Air at up to 6 bar drives this piston 6.25 mm each way in a 16 mm bore, 120 times a minute, to work a gripper's cam. Distances run forward from the rear face of its rim at the rear stop: a 5.94 mm steel rod ends at 1.65 mm and is held by an M3 bolt with a 5.4 mm head that bears at 0.6 mm and has an O-ring; a fixed boss 9.8 mm across starts at 8.4 mm, in a ring-shaped pit 15.8 mm across that ends at 11.9 mm, and must stop the piston at full travel. Behind, a cap 0.7 mm away has a 9 mm pocket with its floor at -2.2 mm; the piston carries a two-lobed seal, 12.2 by 16.4 by 1.2 mm, and a slit magnet ring, 15.4 by 11.8 by 2.1 mm; the rod guides it, and 1,500 are made yearly.

Because the rod guides it, the piston needn't touch the bore: its rim is 15.7 mm and only the seal runs on the wall. All its features are round, so it is turned from 6061-T6 and hard anodised. Light metal also softens the blow at the stops.

A 10.2 mm pocket lets it pass over the boss. The pocket's floor is at 2.15 mm, which meets the boss after exactly 6.25 mm. The skirt ends at 5.5 mm and so stops 0.15 mm short of the pit's floor.

The seal groove has a 12.4 mm floor, leaving 1.8 mm for a seal 2.1 mm thick, a squeeze of 14 %. Ahead of it the magnet sits behind a 14 mm lip, low enough for the slit ring to spring over. A hub 8 mm across reaches back into the cap's pocket and gives the bolt head a 5.5 mm bore deep enough for its O-ring.

The part in CadQuery (millimetres):

```python
"""Piston."""

import cadquery as cq

LEAD_IN = 0.3
EDGE = 0.2
BORE_D = 16
STROKE = 6.25  # 5 at each jaw, after 0.2 is lost in the play of hook and guide
BOSS_Z = 14.2
ROD_HOLE_D = 6
PISTON_Z = 5.8
PISTON_PLAY = 0.3  # only its seal touches the bore
PISTON_D = BORE_D - PISTON_PLAY
PISTON_LAND = 0.7
PISTON_GROOVE_D = 12.4
PISTON_GROOVE_W = 1.5
PISTON_SKIRT_D = 15.5  # between seal and magnet
PISTON_SKIRT_L = 0.6
PISTON_LIP_D = 14  # keeps the magnet
PISTON_LIP_L = 0.5
PISTON_HUB_D = 8
PISTON_HUB_H = 1.6
PISTON_POCKET_D = 10.2
PISTON_POCKET_FLOOR = BOSS_Z - STROKE - PISTON_Z  # lands on the boss when the jaws are open
ROD_SEAT_DEPTH = 0.5
PISTON_ROD_SEAT = PISTON_POCKET_FLOOR - ROD_SEAT_DEPTH
PISTON_HOLE_D = 3.2
PISTON_BOLT_BORE_D = 5.5
PISTON_BOLT_SEAT = 0.6
SEAL_GROOVE_AT = PISTON_LAND
MAGNET_GROOVE_AT = SEAL_GROOVE_AT + PISTON_GROOVE_W + PISTON_SKIRT_L
MAGNET_GROOVE_W = 2.2
PISTON_L = MAGNET_GROOVE_AT + MAGNET_GROOVE_W + PISTON_LIP_L
MAGNET_BORE = 11.8


def half_section(*points):
    """A closed outline through (radius, height) points, to be revolved about z."""
    return cq.Workplane("XZ").polyline(points).close()


rim, skirt, lip, hub = PISTON_D / 2, PISTON_SKIRT_D / 2, PISTON_LIP_D / 2, PISTON_HUB_D / 2
pocket, seat, hole, head = PISTON_POCKET_D / 2, ROD_HOLE_D / 2, PISTON_HOLE_D / 2, PISTON_BOLT_BORE_D / 2
piston = half_section(
    (0, -PISTON_HUB_H), (hub - EDGE, -PISTON_HUB_H), (hub, EDGE - PISTON_HUB_H), (hub, 0), (rim, 0), (rim, SEAL_GROOVE_AT),
    (skirt, SEAL_GROOVE_AT), (skirt, MAGNET_GROOVE_AT), (lip, MAGNET_GROOVE_AT), (lip, PISTON_L - EDGE), (lip - EDGE, PISTON_L), (0, PISTON_L),
).revolve(360, (0, 0, 0), (0, 1, 0))
# grooves for the seal and the magnet
for at, floor, width in ((SEAL_GROOVE_AT, PISTON_GROOVE_D, PISTON_GROOVE_W), (MAGNET_GROOVE_AT, MAGNET_BORE, MAGNET_GROOVE_W)):
    piston = piston.cut(cq.Workplane("XY", origin=(0, 0, at)).circle(BORE_D / 2).circle(floor / 2).extrude(width))
# bolt head's bore, bolt hole, rod seat, and the pocket that nests over the boss
piston = piston.cut(
    half_section(
        (0, -PISTON_HUB_H), (head + EDGE, -PISTON_HUB_H), (head, LEAD_IN - PISTON_HUB_H), (head, PISTON_BOLT_SEAT), (hole, PISTON_BOLT_SEAT),
        (hole, PISTON_ROD_SEAT), (seat, PISTON_ROD_SEAT), (seat, PISTON_POCKET_FLOOR), (pocket, PISTON_POCKET_FLOOR),
        (pocket, PISTON_L - LEAD_IN), (pocket + LEAD_IN, PISTON_L), (0, PISTON_L),
    ).revolve(360, (0, 0, 0), (0, 1, 0))
)

result = piston
```
